- Needed: 120 a year, two in each hand-guided lifting arm.
- The part carries the moving pad of a small disc brake and passes an air cylinder's thrust to it.
- It slides in a plain composite bush, 40 mm bore and 40 long. The bush ends 0.5 mm short of the cylinder's face.
- The piston rod is 16 mm thick, stands 8 mm out of that face when back, and has an M10 thread inside.
- At the other end sits a friction puck, 38 mm in diameter and 12.7 thick, countersunk for an M10 screw. With the rod back, the puck's back lies 39.8 mm from the cylinder's face.
- Stroke is 4 mm with new pads and 10 with worn ones.
- Thrust 1,800 N; the disc drags the pad sideways with 720 N. The rod must not take that drag.
- Coolant mist.

The sideways drag decides the shape: the shoe has to be a long piston in the bush, with the rod only pushing. I make it 39 long, which nearly fills the space up to the cylinder. With both pads worn out it still has about 29 mm in the bush, and 720 N over 40 × 29 is a mean pressure of 0.6 MPa. The drag acts on the puck's face, though, which is by then 19 mm outside the bush and 33.5 from the middle of those 29. That raises the pressure at the bush's mouth to about 0.62 × (1 + 6 × 33.5 / 29) = 4.9 MPa, and a composite bush that slides this slowly stands many times as much.

Mild steel is strong enough, since the thrust only compresses it. It is turned, then ground and chromed where it slides, because the bush wants a smooth face that coolant won't rust. At 39.92 diameter it has 0.08 of play, and its end backs the whole puck.

An 11 mm hole lets one M10 screw hold puck, shoe and rod together. The rod bottoms in a counterbore 17 wide and 7.2 deep. That is 1 mm wider than the rod, so the cylinder can centre itself before it is screwed tight.

The model, in build123d:

```python
"""Brake shoe."""

import math
from functools import cache
from build123d import *

T10 = 9.53
CLEAR = {4: 4.5, 5: 5.5, 6: 6.6, 8: 9, 10: 11, 12: 13.5, 14: 15.5, 16: 18}
LEAD_IN = 0.8
PAD_H = 12.7
PAD_GAP = 2
CALIPER_TOP = 45
SHOE_H, SHOE_BORE, SHOE_PLAY = 39, 17, 0.08
SHOE_BUSH = (40, 44, 40)  # ISO 3547: bore, outside, length; with both pads worn out 29 of the shoe are still in it
BRAKE_CYLINDER = (75.5, 59, 56.5, 8, 16, 8, 10, 16)
LOW = (Align.CENTER, Align.CENTER, Align.MIN)


def round_step(d, z0, z1, mode=Mode.ADD):
    """A cylinder on the z axis of the open part."""
    with Locations((0, 0, min(z0, z1))):
        Cylinder(d / 2, abs(z1 - z0), align=LOW, mode=mode)


def bore(d, z0, z1):
    round_step(d, z0, z1, Mode.SUBTRACT)


def rims(part, *where):
    """The circular edges at each (diameter, z)."""
    return [e for e in part.edges().filter_by(GeomType.CIRCLE)
            if math.hypot(e.arc_center.X, e.arc_center.Y) < 0.01 and any(abs(2 * e.radius - d) < 0.01 and abs(e.arc_center.Z - z) < 0.01 for d, z in where)]


def sleeve(outside, inside, length, edge=0.5):
    with BuildPart() as piece:
        round_step(outside, 0, length)
        bore(inside, 0, length)
        chamfer(rims(piece, (outside, 0), (outside, length)), edge)
    return piece.part


SHOE_FLOOR = CALIPER_TOP + T10 - BRAKE_CYLINDER[5] - PAD_GAP - PAD_H


@cache
def make_brake_shoe():  # the piston rod bottoms in its counterbore, and the cylinder centres on it before it is screwed tight
    with BuildPart() as shoe:
        add(sleeve(SHOE_BUSH[0] - SHOE_PLAY, CLEAR[10], SHOE_H, LEAD_IN))
        bore(SHOE_BORE, SHOE_FLOOR, SHOE_H)
    return shoe.part


result = make_brake_shoe()
```
